A lid is needed for the top of a mains instrument that slides through a cabinet opening 218 mm wide, whose upper edge is 2.6 mm above the instrument's side walls. Taking the front plate's back face as datum, the walls run back to a rear panel whose outer face is at 265 mm; they are 206.8 mm apart over their outer faces and have M3 threads 7.4 mm below their top edges at 26, 133 and 240 mm, while the rear panel has a ledge level with the wall tops. Behind the plate the space is free for 6 mm back, 88 mm each side of centre and 7 mm down from the wall tops; people lean on the lid with 100 N, nothing thicker than 3 mm may drop through it, and 2,000 are built a year.

Leaning hands and a tight opening call for a thin lid that rests on the walls. I use 1.2 mm DC01, laser cut, bent and powder coated, 210 mm wide with 15 mm skirts. That leaves 0.4 mm a side over the walls for paint and bending scatter. The 1.2 mm inside bend radius comes down on the walls' top edges, so the load goes into them and not into the screws.

The rear edge can settle on the panel's ledge. The front edge has no such support, so it gets its own lip, 172 mm long and 8 mm deep, between two relief cuts that let it bend cleanly. The lid starts 0.4 mm behind the plate.

Six 3.6 mm holes give the M3 screws room for error across the bends. With 3 mm of head and toothed washer a side, the width is 216 mm. The washers' teeth must bite through the powder, for the screws earth the lid to the walls. There are no vents; the two reliefs, 2 mm wide, are the only openings in the top.

The model, in OpenSCAD:

```openscad
// Cover. y runs back from the plate's front face, 4 mm ahead of the brief's datum (its back face); z = 0 is the lid's top face.

$fn = 96;

PLATE_H = 88;
PLATE_T = 4;
MID = PLATE_H / 2;
BODY_W = 210;
BODY_H = 82;
BODY_D = 265;
SHEET = 1.2;
BEND_R = 1.2;
SKIRT = 15;
SKIRT_R = 2;
COVER_LIP = [172, 8];
RELIEF = [2, 3.5];
CASE_PLAY = 0.4;  // room for two coats of powder and the brake's scatter
TOP = MID + BODY_H / 2;
COVER_FRONT = PLATE_T + CASE_PLAY;
BACK = PLATE_T + BODY_D;
COVER_SCREW_Y = [30, 137, 244];
COVER_SCREW_Z = 76;
CLEAR_M3 = 3.6;
eps = 0.01;

module rounded_rectangle(width, height, r) {
    offset(r = r) square([width - 2 * r, height - 2 * r], center = true);
}

// Section of a sheet bent to a U, standing on its web
module channel(width, height, t, r = BEND_R) {
    intersection() {
        translate([0, height]) difference() {
            rounded_rectangle(width, 2 * height, r + t);
            rounded_rectangle(width - 2 * t, 2 * (height - t), r);
        }
        translate([-width / 2, 0]) square([width, height]);
    }
}

// Side view of the cover, with the skirt's lower corners rounded
module side() {
    hull() {
        for (y = [COVER_FRONT + SKIRT_R, BACK - SKIRT_R])
            translate([y, SKIRT_R - SKIRT]) circle(SKIRT_R);
        translate([COVER_FRONT, -SKIRT_R])
            square([BACK - COVER_FRONT, SKIRT_R + eps]);
    }
}

module shell() {
    intersection() {
        translate([0, BACK + eps, 0]) rotate([90, 0, 0])
            linear_extrude(BACK - COVER_FRONT + 2 * eps)
                rotate(180) channel(BODY_W, SKIRT + eps, SHEET);
        rotate([90, 0, 90])
            linear_extrude(BODY_W + 2, center = true) side();
    }
}

// Front edge, bent down; its web runs eps into the sheet behind it
module lip() {
    rotate([90, 0, 90])
        linear_extrude(COVER_LIP[0], center = true)
            translate([COVER_FRONT + RELIEF[1], 0])
                intersection() {
                    rotate(180) channel(2 * RELIEF[1], COVER_LIP[1], SHEET);
                    translate([-RELIEF[1] - eps, -COVER_LIP[1] - eps])
                        square([RELIEF[1] + 2 * eps, COVER_LIP[1] + 2 * eps]);
                }
}

difference() {
    union() {
        // A lip between two reliefs stiffens the front edge
        difference() {
            shell();
            translate([-COVER_LIP[0] / 2 - RELIEF[0], COVER_FRONT - RELIEF[1], -SHEET - eps])
                cube([COVER_LIP[0] + 2 * RELIEF[0], 2 * RELIEF[1], SHEET + 2 * eps]);
        }
        lip();
    }
    for (y = COVER_SCREW_Y)
        translate([0, y, COVER_SCREW_Z - TOP]) rotate([90, 0, 90])
            cylinder(h = BODY_W + 2, d = CLEAR_M3, center = true);
}
```
